- Keeps a 22 kg battery pushed home on its plug in the tail of a small tug.
- Fixing: two M4 threads, 292 mm apart, in faces 13 mm behind the battery's back.
- A foam pad, 240 mm long, 30 mm high and 18 mm thick, is stuck on the strap's front and gets squeezed to fill that gap.
- The tail door's inside lies 12 mm behind the threaded faces, and screw heads must fit in there too.
- It comes out through a doorway 320 mm wide.
- Worst load: the trolley runs up on the tug and jolts it forward at about 6.6 m/s², so the battery pushes back with roughly 150 N.
- Removed by hand tools at each battery change.

A flat bar is enough, as the foam takes up the gap and its scatter. The squeezed pad loads the bar more than the jolt does. Closed-cell sponge rubber of medium firmness, pressed from 18 to 13 mm, pushes with some 35 to 60 kPa, which is 250 to 430 N on 240 by 30 mm. That outweighs the battery's 150 N, so the battery stays home and the jolt adds next to nothing to the bar's load. Spread over the pad's 240 mm, 430 N bends a bar held at 292 mm with about 18.5 N m. In 4.76 mm steel, 30 mm high like the pad, that is 163 MPa, and S235 yields at 235.

The room behind decides against anything much deeper. The bar and the 4 mm heads of M4 cap screws take 8.8 of the 12 mm.

It is 312 mm long, with 10 mm beyond each hole, and so passes straight out of the doorway. The holes are 5 mm, which lets the screws find threads in two separately welded faces. Corners are rounded to 5 mm for the hand that pulls it out. The bar is laser-cut from S235 and zinc plated, because paint would chip under screws that are often undone.

The part in build123d (millimetres):

```python
"""Battery strap."""

from build123d import *

PLATE_T = 4.76
CLEAR = {3: 3.4, 4: 4.5, 5: 5.5, 6: 6.6, 8: 9, 10: 11, 12: 13}
STRAP_X = 146
STRAP_H = 30


def circles(points, d):
    with BuildSketch() as sketch:
        with Locations(*points):
            Circle(d / 2)
    return sketch.sketch


with BuildPart() as strap:
    with BuildSketch():
        RectangleRounded(2 * STRAP_X + 20, STRAP_H, 5)
        add(circles([(-STRAP_X, 0), (STRAP_X, 0)], CLEAR[4] + 0.5), mode=Mode.SUBTRACT)
    extrude(amount=PLATE_T)

result = strap.part
```
